A robot's arm housing has a service opening in its side, and a cable bundle turns back just outside it. The cover must shut the opening and leave the bundle room. In the joint face, x is forward and z up from the elbow axis; y counts outward from the face.

- Corners of the opening (x, z): (−52, −56), (−34, −78), (56, −78), (138, −54), (138, 160), (−52, 160). The sealing face round it is 14 mm wide.
- M5 threads at (−60, −40), (−60, 45), (−60, 130), (−5, 168), (90, 168), (146, 130), (146, 45), (146, −40), (60, −84.5), (−15, −86).
- The gasket is 1.2 mm thick when squeezed.
- The bundle, 13.5 mm thick, leaves a gland at x = 0, z = 0 and bends out to y = 37.
- IP67, with release agent and wash water outside. It is removed for service.
- 400 a year.

The bundle sets the depth. The roof's inside lies at y = 41, which leaves 4 mm over the bend, and the roof is 5 mm thick.

A deep, closed shape with an irregular outline suits sand casting in aluminium A356, with one core for the inside. All upright walls have 2° of draft so that the pattern leaves the sand. They are 5 mm thick.

The flange follows the 14 mm sealing face and is 6 mm thick, so that it presses the gasket between screws up to 97 mm apart. The dome starts 2 mm outside the opening's edge. Along the straight sides that leaves about 1 mm between it and the screw seats.

A rough cast skin gives a screw head no true seat. Each of the ten holes therefore has a spot face, 1.5 mm deep, which leaves 4.5 mm of metal under the head. The joint face needs no groove, as the flat gasket does the sealing.

The model, in FreeCAD:

```python
"""Side cover. x and z are the brief's, but the housing's joint face lies at y = 150, and the cover begins 1.2 mm outside it, on the gasket."""

import math
import FreeCAD as App
import Part
from FreeCAD import Vector

Y = Vector(0, 1, 0)

CLEARANCE = {3: 3.4, 4: 4.5, 5: 5.5, 6: 6.6, 8: 9, 10: 11, 12: 13.5}
HEAD = {3: 5.5, 4: 7, 5: 8.5, 6: 10, 8: 13, 10: 16, 12: 18, 16: 24}  # ISO 4762
LEAD_IN, DRAFT = 0.5, 2
SPOT_FACE = 1.5  # depth of a screw head's seat in a cast skin
GASKET_GAP = 1.2
SIDE_OPENING = [(-52, -56, 14), (-34, -78, 14), (56, -78, 14), (138, -54, 4), (138, 160, 14), (-52, 160, 14)]  # motors 3 to 6 pass it
SIDE_FACE, SIDE_RIM, SIDE_COVER_TOP, SIDE_COVER_FLANGE = 150, 14, 196, 6  # the harness turns back inside the side cover
SIDE_COVER_SCREWS = [Vector(x, SIDE_FACE, z) for x, z in ((-60, -40), (-60, 45), (-60, 130), (-5, 168), (90, 168), (146, 130), (146, 45), (146, -40), (60, -84.5), (-15, -86))]
SCREW_SIZE = 5


def outline(corners, y, grow=0):
    """A closed wire at height y through (x, z, corner radius), counterclockwise in x and z."""
    points = [Vector(x, y, z) for x, z, _ in corners]
    normals = []  # outward, of the side that leaves each corner
    for i, p in enumerate(points):
        side = points[(i + 1) % len(points)] - p
        normals.append(Vector(side.z, 0, -side.x).normalize())

    arcs = []
    for i, p in enumerate(points):
        before, after = normals[i - 1], normals[i]
        radius = corners[i][2]
        centre = p - (before + after) * (radius / (1 + before.dot(after)))
        middle = (before + after).normalize()
        arcs.append([centre + n * (radius + grow) for n in (before, middle, after)])

    edges = []
    for i, arc in enumerate(arcs):
        edges.append(Part.Arc(*arc).toShape())
        edges.append(Part.LineSegment(arc[2], arcs[(i + 1) % len(arcs)][0]).toShape())
    return Part.Wire(edges)


def slab(corners, y, grow, height, edge):
    """A drafted prism along y; edge rounds the far end."""
    inset = height * math.tan(math.radians(DRAFT))
    prism = Part.makeLoft([outline(corners, y, grow), outline(corners, y + height, grow - inset)], True, True)
    rim = [e for e in prism.Edges if e.CenterOfMass.y > y + height - 0.01]
    return prism.makeFillet(edge, rim)


def side_cover_casting():
    foot = SIDE_FACE + GASKET_GAP
    corners = [(x, z, 16) for x, z, _ in SIDE_OPENING]
    flange = slab(SIDE_OPENING, foot, SIDE_RIM, SIDE_COVER_FLANGE, 1.5)
    dome = slab(corners, foot, 2, SIDE_COVER_TOP - foot, 9)
    hollow = slab(corners, foot, -3, SIDE_COVER_TOP - foot - 5, 4)
    return flange.fuse(dome).removeSplitter().cut(hollow).removeSplitter()


def side_cover_cuts():
    """Clearance holes, and spot faces under the heads."""
    grip = SIDE_COVER_FLANGE - SPOT_FACE + GASKET_GAP
    cuts = []
    for p in SIDE_COVER_SCREWS:
        cuts.append(Part.makeCylinder(CLEARANCE[SCREW_SIZE] / 2, SIDE_COVER_FLANGE + LEAD_IN, p + Y * (GASKET_GAP - LEAD_IN), Y))
        cuts.append(Part.makeCylinder(math.ceil(HEAD[SCREW_SIZE] + 1) / 2, SPOT_FACE + LEAD_IN, p + Y * grip, Y))
    return cuts


cover = side_cover_casting().cut(side_cover_cuts()).removeSplitter()

result = cover
Part.show(result)
```
